For speed control, a shaker's controller counts pulses from a light barrier on the motor. This part interrupts the light.

- It turns with the motor, at 50 to 2,500 rpm. At the lowest speed the controller needs at least 50 pulses a second, evenly spaced.
- It is fixed under the motor's belt pulley, which has a flat face 27 mm across and two M2.5 threads, 7 mm either side of the axis. The 5 mm motor shaft passes through.
- The barrier's jaws reach in from the side, from 27 mm to 18.8 mm from the axis. The gap between them is 4 mm high, from 2 mm above the pulley's underside to 2 mm below it.
- It must not touch the jaws or let light through between the openings.
- Room air, no spills; the part gets no care in service.
- One per machine, 2,000 a year.

50 rpm is 0.83 turns a second, so 50 pulses need at least 60 openings. The disc has 60, which give just 50 pulses a second. With 36 wider slots there would be only 30, 20 too few.

The disc is 50 mm across and ends 2 mm short of the bottom of the barrier's gap. The slots are 4 mm long and 1.1 mm wide, and run from 19.5 to 23.5 mm from the axis, wholly between the jaws. The bars between them are about as wide as the slots, 1.15 mm at mid-length, so light and dark last nearly equally long. A closed rim of 1.5 mm ties their outer ends together.

Laser-cut stainless sheet, 0.5 mm thick, is opaque and needs no coating that could narrow the slots. Under the pulley it leaves 1.5 mm to the lower jaw and 2 mm to the upper.

Two 2.7 mm holes take the screws. The bore is 5.2 mm, so it clears the shaft.

CAD program (build123d, mm):

```python
"""Encoder disc."""

from build123d import *

MOTOR_SHAFT = 5
DISC_D, DISC_T, DISC_SLOTS, DISC_SCREWS = 50, 0.5, 60, [(0, -7), (0, 7)]  # 60 slots give 50 pulses a second at 50 rpm
UP = (Align.CENTER, Align.CENTER, Align.MIN)


def ring(outer, bore, height):
    with BuildPart() as tube:
        Cylinder(outer / 2, height, align=UP)
        Hole(bore / 2)
    return tube.part


with BuildPart() as disc:
    add(ring(DISC_D, MOTOR_SHAFT + 0.2, DISC_T))
    with Locations(*DISC_SCREWS):
        Hole(1.35)
    with BuildSketch():
        with PolarLocations(DISC_D / 2 - 3.5, DISC_SLOTS):
            Rectangle(4, 1.1)
    extrude(amount=DISC_T, mode=Mode.SUBTRACT)

result = disc.part
```
